Three hose connections on each glass condenser are closed with this screw cap; that makes 6,000 caps a year.
- Glass neck: GL14 thread, 14 mm across, pitch 2.5 mm, 13 mm long from the neck's end.
- On the neck's end lie a gasket, 1.7 mm thick when squeezed, and the 12 mm flange of a hose barb, 2 mm thick. The cap presses on the flange.
- The barb's stem is 7 mm across and bends by 30° about 14 mm above the flange. Its crests are 9.2 mm across. The cap has to go on over crests and bend, and come off the same way.
- Tightened and loosened by hand, often wet.
- Coolant at 1 bar, or vacuum.
- Washed with solvents and in a laboratory washer.

The hole in the top has to pass 9.2 mm crests and still press on a 12 mm flange. At 9.5 mm it does both, and leaves a ring 1.25 mm wide over the flange. That ring is narrow, so the top is 2.5 mm thick and the material is a stiff one, glass-filled PBT, which also stands washing.

Gasket and flange take up 3.7 mm, so a skirt 15 mm deep covers 11.3 mm of the neck, about four and a half turns of thread. Coolant at 1 bar lifts the flange with only 0.1 × π × 6² = 11 N.

The outside is 20 mm across, with 20 shallow flutes for wet fingers, which leaves a wall of about 2.3 to 3 mm over the thread. The cap is moulded on a core that unscrews, so the thread is complete all round.

The model, in FreeCAD:

```python
"""Port cap."""

import FreeCAD as App
import Part
from FreeCAD import Vector
from math import cos, radians, sin, tan

UP = Vector(0, 0, 1)


def fluted(r, depth, count, start, end, draft, share=0.5):
    """A grip: a round bar with round flutes that take a share of its rim, narrowing by the draft."""
    step, height = 360 / count, end - start
    inset = height * tan(radians(draft))

    # A flute's circle runs through its two ends on the rim and its deepest point
    half = radians(step * share / 2)
    width, sag = r * sin(half), r * cos(half) - (r - depth)
    flute_r = (width**2 + sag**2) / (2 * sag)
    centre = Vector(r - depth + flute_r, 0, start)

    # The bar's seam lies in a flute, and the flutes' seams lie outside the bar
    bar = Part.makeCone(r, r - inset, height, Vector(0, 0, start)).rotated(Vector(), UP, step / 2)
    flute = Part.makeCone(flute_r, flute_r + inset, height, centre)
    return bar.cut([flute.rotated(Vector(), UP, (k + 0.5) * step) for k in range(count)])


PORT_CAP = (14, 10, 15, 9.5)


def make_cap(thread, r, deep, hole=0):
    """A ribbed screw cap; its ceiling is at z = 0."""
    cap = fluted(r, 0.5, 20, -deep, 2.5, draft=0.6)
    cap = cap.cut(Part.makeCylinder(thread / 2, deep, Vector(0, 0, -deep)))
    if hole:
        cap = cap.cut(Part.makeCylinder(hole / 2, 2.5))
    return cap


result = make_cap(*PORT_CAP)
Part.show(result)
```
